- Removable floor of a drone's battery bay. It carries two packs and a cargo latch, and drops out with the latch.
- Datum: the drone's axis, z = 0 at the floor's underside, nose toward -y.
- Hood: inside faces at x = ±116.5 and y = 109. M4 screws enter at z = 13: sides at y = -109 and 0, rear at x = ±50 and ±86.
- Latch wall: stands on the floor, fixed at x = -13, y = -108, -30, 30 and 90.
- Two hooks, 19.6 wide at x = 11, pass through between y = 74 and 101, front and rear.
- Below: four 16 mm pins with M3 threads at (±89, ±72).
- Two 8 mm switch barrels at (-13, ±70); screwdriver access at (-13, ±56).
- Two 4 mm tie rods between the legs cross under the floor at y = ±60, z = -4. They are drawn out first; then the floor moves forward, until a latch link leaves the rear wall, and drops.
- Door: two feet, 40 wide and 0.8 thick, at x = ±69.5, y = -120.
- Packs: 1.85 kg each at x = ±69.5, at 3 g; they need air.
- A landing passes about 1,000 N into the rear wall.
- Rain gets in. 30 a year.

The heaviest demand is the 1,000 N into the rear wall. Two upturned tabs, 50 mm wide, take it through two M4 screws each, 36 mm apart, so a tab can't turn about a single screw. That is 250 N a screw, or 250 / (4 x 1.5) = 42 MPa of bearing in 1.5 mm sheet.

5052 is laser-cut and bent, with side flanges 22 mm high that stiffen the floor and hold self-clinching nuts. The screws that hold it to the hood are thus driven from outside the bay.

- In front a lip runs 6 mm past the hood. Two slots of 42 x 2.4 mm take the door's feet, loose enough for the door to tilt in.
- The hooks pass through openings 22 mm wide, 1.2 mm clear on each flank. The front one is 38 mm long; the rear one is a notch 36 mm deep, open at the floor's rear edge.
- Four openings of 19 x 110 mm cool the packs, and one of 20 x 112 mm drains the latch.
- 9 mm holes let a driver reach the standoff screws above.

Powder coat covers it against the wet.

CAD program (CadQuery, mm):

```python
"""Bay floor. The keel is the latch wall."""

import cadquery as cq

M3_CLEAR = 3.4
RIVET_HOLE = 3.3
CLINCH_HOLE = 5.4
BAY_HALF = 118
BAY_FRONT = -120
BAY_REAR = 110.5
BAY_T = 1.5
BAY_FLANGE = 22
DOOR_SLOT = (42, 2.4)
DOOR_LIP = 6
KEEL_X = 0
KEEL_RIVET_X = -13
KEEL_RIVETS, FLOOR_SCREW_Z, SIDE_SCREW_YS = (-108, -30, 30, 90), 13, (-109, 0)  # floor, keel and latch come out downward as one
REAR_TAB_X, REAR_TAB_W, REAR_SCREW_PITCH = 68, 50, 36  # the rear wall braces the open-fronted bay; two screws keep each of the floor's tabs from turning on it
KEEL_HANGER_Y = 56
DRIVER_HOLE = 9
PACK_X = 69.5
HOOK_Y = 80
HOOK_W = 19.6
PIVOT_L = 20
PIVOT_WASHER = (15, 1)
LINK_X = KEEL_X + PIVOT_WASHER[1] + PIVOT_L  # where the hooks' pivots end
SEAT_SWITCH_Y = 70
SEAT_SWITCH_D = 8
LOCATOR_AT = (89, 72)
SIDES = (1, -1)
CORNERS = ((1, 1), (-1, 1), (-1, -1), (1, -1))


def four(x, y):
    return [(i * x, j * y) for i, j in CORNERS]


def rounded(places, w, h, r):
    """Plates as thick as the floor, with rounded corners."""
    return cq.Workplane("XY").pushPoints(places).rect(w, h).extrude(BAY_T).edges("|Z").fillet(r)


def block(x, y, z, w, l, h):
    """A box centred on x that starts at y and z."""
    return cq.Workplane("XY", origin=(x, y, z)).box(w, l, h, centered=(True, False, False))


REAR_SCREWS = [(i * REAR_TAB_X + j * REAR_SCREW_PITCH / 2, FLOOR_SCREW_Z) for i, j in CORNERS]
SIDE_SCREWS = [(y, FLOOR_SCREW_Z) for y in SIDE_SCREW_YS]
FLOOR_RIVETS = [(KEEL_RIVET_X, y) for y in KEEL_RIVETS]
SEAT_SWITCHES = [(KEEL_RIVET_X, s * SEAT_SWITCH_Y) for s in SIDES]
DRIVER_HOLES = [(KEEL_RIVET_X, s * KEEL_HANGER_Y) for s in SIDES]

half, rear = BAY_HALF - BAY_T, BAY_REAR - BAY_T
bend = rear - 2 * BAY_T

# bends have an inner radius of BAY_T
floor = (
    block(0, BAY_FRONT, 0, 2 * half, bend - BAY_FRONT, BAY_FLANGE)
    .edges("|Y and <Z").fillet(2 * BAY_T)
    .cut(
        block(0, BAY_FRONT, BAY_T, 2 * (half - BAY_T), bend - BAY_FRONT, BAY_FLANGE)
        .edges("|Y and <Z").fillet(BAY_T)
    )
)
for s in SIDES:
    tab = (
        cq.Workplane("YZ", origin=(s * REAR_TAB_X, 0, 0))
        .moveTo(bend - 2, 0)
        .lineTo(bend, 0)
        .tangentArcPoint((rear, 2 * BAY_T), relative=False)
        .lineTo(rear, BAY_FLANGE)
        .lineTo(rear - BAY_T, BAY_FLANGE)
        .lineTo(rear - BAY_T, 2 * BAY_T)
        .tangentArcPoint((bend, BAY_T), relative=False)
        .lineTo(bend - 2, BAY_T)
        .close()
        .extrude(REAR_TAB_W / 2, both=True)
    )
    floor = floor.union(tab)
floor = floor.union(rounded([(0, BAY_FRONT)], 2 * PACK_X + DOOR_SLOT[0] + 20, 2 * DOOR_LIP, 3))

floor = (
    floor
    .cut(rounded([(LINK_X - PIVOT_L / 2, s * (HOOK_Y + 9)) for s in SIDES], HOOK_W + 2.4, 38, 2))  # for the hooks
    .cut(rounded([(i * PACK_X + j * 26.5, 0) for i, j in CORNERS], 19, 110, 8))  # air for the packs
    .cut(rounded([(KEEL_X + 13, 0)], 20, 112, 8))  # drains the latch
    .copyWorkplane(cq.Workplane("XY"))
    .pushPoints([(s * PACK_X, BAY_FRONT - 0.2) for s in SIDES])
    .slot2D(*DOOR_SLOT)
    .cutBlind(BAY_T)
)
for places, d in (
    (four(*LOCATOR_AT), M3_CLEAR),
    (FLOOR_RIVETS, RIVET_HOLE),
    (DRIVER_HOLES, DRIVER_HOLE),
    (SEAT_SWITCHES, SEAT_SWITCH_D + 0.4),
):
    floor = floor.cut(cq.Workplane("XY").pushPoints(places).circle(d / 2).extrude(2 * BAY_T))

floor = floor.cut(
    cq.Workplane("YZ").pushPoints(SIDE_SCREWS).circle(CLINCH_HOLE / 2).extrude(BAY_HALF, both=True)
).cut(
    cq.Workplane("XZ", origin=(0, BAY_REAR, 0)).pushPoints(REAR_SCREWS).circle(CLINCH_HOLE / 2).extrude(2 * BAY_T)
)

result = floor
```
